When a welding robot's elbow runs past its end, this part carries the two buffers that meet the lower arm. It sits on the elbow housing's flat side. Positions are from the elbow axis, x forward, z up.

- Buffers: 30 mm across, 20 mm high, M8 studs 12 mm long. One faces rearward from x 43, centred at z 127. The other faces down from z 93, centred at x 107. Both centres stand 39 mm off the housing.
- Housing: M6 threads at (56, 104), (86, 104) and (75, 130), with 6 mm reamed holes at (55, 133) and (89, 119). The flat seat round them ends at x 96.5, and the block's front hangs free beyond it.
- Load: the drive peaks at 412 N m. A run-on at full speed brings an estimated 55 J to one buffer.
- It must go back in the same place after service.
- Quantity: 400 a year.

The buffers push 39 mm out from the mounting face, so tipping decides the shape. If a pad gives 10 mm with its force rising evenly, 55 J means 2 × 55 / 0.01 = 11 kN, and 430 N m of tipping on the block. A hit on the lower buffer pivots the block on its top edge, and the two lower M6 screws then see about 5 kN each. A hit on the rearward buffer pivots it on the seat's end at x 96.5, and the rear screw sees about 8 kN. A tight grade 12.9 screw holds either. The real force needs a test.

I mill the block solid from 6061-T6 plate, 81 × 51 mm and 55 mm thick. The thickness puts metal under the buffers' whole 30 mm, with 1 mm to spare at the outer face. The screw heads sink 35 mm, which leaves 20 mm of metal under them and lets short screws do. Two dowels 37 mm apart take the sideways push and fix the place. The lower buffer's push passes 18 mm ahead of the front dowel, which so takes up to 16 kN before friction helps. That one must be hardened and fully round, as a soft pin would shear. The rear one should be a hardened diamond pin with its relief toward the front one: it takes about 5 kN, and the block still slips on. The upper front corner carries no buffer or screw and is cut away.

The part in CadQuery (millimetres):

```python
"""Elbow stop block."""

import math
import cadquery as cq

PITCH = {8: 1.25}
TAP_DRILL = {8: 6.8}
CLEARANCE = {6: 6.6}


def blind_hole(point, out, d, depth, pilot, drill_depth):
    """A blind hole with its drilled pilot and point, on a face that looks along out."""
    r, pilot_r = d / 2, pilot / 2
    tip = drill_depth + pilot_r * math.tan(math.radians(20))
    tool = (
        cq.Workplane("XZ")
        .polyline([(0, 0), (r, 0), (r, -depth), (pilot_r, -depth), (pilot_r, -drill_depth), (0, -tip)])
        .close()
        .revolve(360, (0, 0), (0, 1))
    )
    return tool.val().moved(cq.Plane(origin=point, normal=out).location)


def reamed(point, out, d, depth):
    return blind_hole(point, out, d, depth, d - 0.2, depth + 1.5)


def tapped(point, out, size, depth):
    return blind_hole(point, out, size, depth, TAP_DRILL[size], depth + 3 * PITCH[size])


BUFFER_STUD, BUFFER_THREAD = 8, 12

ELBOW_FACE_Y = -57
BLOCK_REAR, BLOCK_LOW, BLOCK_Y, BLOCK_SEAT_Y, ELBOW_BUFFER_Y = 43, 93, -112, -77, -96
BLOCK_OUTLINE = [(BLOCK_REAR, BLOCK_LOW), (124, BLOCK_LOW), (124, 114), (82, 144), (BLOCK_REAR, 144)]
BLOCK_SCREWS, BLOCK_DOWELS = [(56, 104), (86, 104), (75, 130)], [(55, 133), (89, 119)]

# block with rounded corners
stop = (
    cq.Workplane("XZ", origin=(0, ELBOW_FACE_Y, 0))
    .polyline(BLOCK_OUTLINE)
    .close()
    .extrude(ELBOW_FACE_Y - BLOCK_Y)
)
stop = stop.edges("|Y").edges(cq.selectors.BoxSelector((80, -113, 110), (126, -56, 146))).fillet(8)
stop = stop.edges("|Y and <X and <Z").fillet(3)
stop = stop.edges("|Y and >X and <Z").fillet(2)
stop = stop.edges("|Y and <X and >Z").fillet(2)

# screws, with flat seats for their heads
stop = (
    stop.copyWorkplane(cq.Workplane("XZ", origin=(0, BLOCK_Y, 0)))
    .pushPoints(BLOCK_SCREWS)
    .cboreHole(CLEARANCE[6], 11, BLOCK_SEAT_Y - BLOCK_Y)
)

# dowels
for x, z in BLOCK_DOWELS:
    stop = stop.cut(reamed((x, ELBOW_FACE_Y, z), (0, 1, 0), 6, 11))

# buffers
stop = stop.cut(tapped((BLOCK_REAR, ELBOW_BUFFER_Y, 127), (-1, 0, 0), BUFFER_STUD, BUFFER_THREAD + 2))
stop = stop.cut(tapped((107, ELBOW_BUFFER_Y, BLOCK_LOW), (0, 0, -1), BUFFER_STUD, BUFFER_THREAD + 2))

result = stop
```
